Lug for the cylinder that folds a crane's support leg down and then holds the machine up. Two of these sit on each leg, one on either side; 160 a year.

All positions are from the pin's axis.
- Pin: 34.95 mm, in a bore of 35. The cylinder's eye between the two lugs is 78 wide.
- Leg: a steel tube, 80 wide between the lugs and 120 deep, wall 4.5, outside corner radius 9. Its near face is 60 from the pin, and it ends 45 beyond the pin toward the foot.
- Load: 117 kN on the pin, nearly along the leg toward the foot, shared by both lugs.
- At the tube's end an inner tube levers against the walls, so the thin side walls there want support too.
- Outdoors, repainted rarely.

Each lug takes 59 kN. On a 35 mm pin in 12 mm plate that is 59,000 / (35 × 12) = 140 MPa, comfortable for S355, so 12 mm it is, cut by laser and welded flat to the tube's side. A laser can't hold the pin's 0.05 mm of play through 12 mm, and welding pulls the lugs out of line. So the hole is cut at 32 mm, and both lugs are bored to 35 together once they are on the tube.

The force runs 60 mm off the tube's face, so the plate also bends: about 3.5 kN m. Where it meets the tube it is some 190 mm long, and the stress stays near 49 MPa. The eye has a 38 mm radius, which leaves 20 mm of steel round the pin.

On the tube the plate's edges keep to the flat, 102 mm wide, since past it the rounded corners fall away from the plate. The far edge takes up the last of the flat, so for some 200 mm its fillet weld sits on the start of the corner: over a 5 mm leg the tube drops 1.5 mm, which the weld must fill. Only toward the pin does the plate cross the near corner, for some 200 mm; there the weld goes into the groove between plate and corner. It reaches to 4 mm from the tube's end and so doubles the side wall where the inner tube levers. The other way it tapers to a 30 mm nose, 255 mm back from the pin, so the stiffness fades out instead of stopping at one line across the tube.

The part in OpenSCAD (millimetres):

```openscad
/*
Leg head plate. The cylinder's lug, which also doubles the tube where the inner tube bears in it.

The origin is not the pin: the pin's axis runs along x at y = 45, z = 1715. The tube lies toward +y, the foot toward +z.
*/

$fn = 96;

CHEEK_T = 12;
FOLD_Y = 165;
LEG = [80, 120, 4.5];
LEG_MOUTH = 1760;
LEG_RAM_HEAD = [45, 1715];

near = FOLD_Y - LEG[1] / 2 + 2 * LEG[2];
far = FOLD_Y + LEG[1] / 2 - 2 * LEG[2];
top = LEG_MOUTH - 4;

module outline() {
    // lug, running tangentially from the eye into the plate
    hull() {
        translate(LEG_RAM_HEAD) circle(r = 38);
        translate([near, 1550]) square([far - near, top - 1550]);
    }
    // plate on the tube, with its tapered end
    polygon([
        [near, 1550], [FOLD_Y - 15, 1460], [FOLD_Y + 15, 1460],
        [far, 1550], [far, top], [near, top]
    ]);
}

rotate([90, 0, 90])
    linear_extrude(height = CHEEK_T)
        difference() {
            outline();
            translate(LEG_RAM_HEAD) circle(d = 35);  // as bored on the tube; the laser cuts 32
        }
```
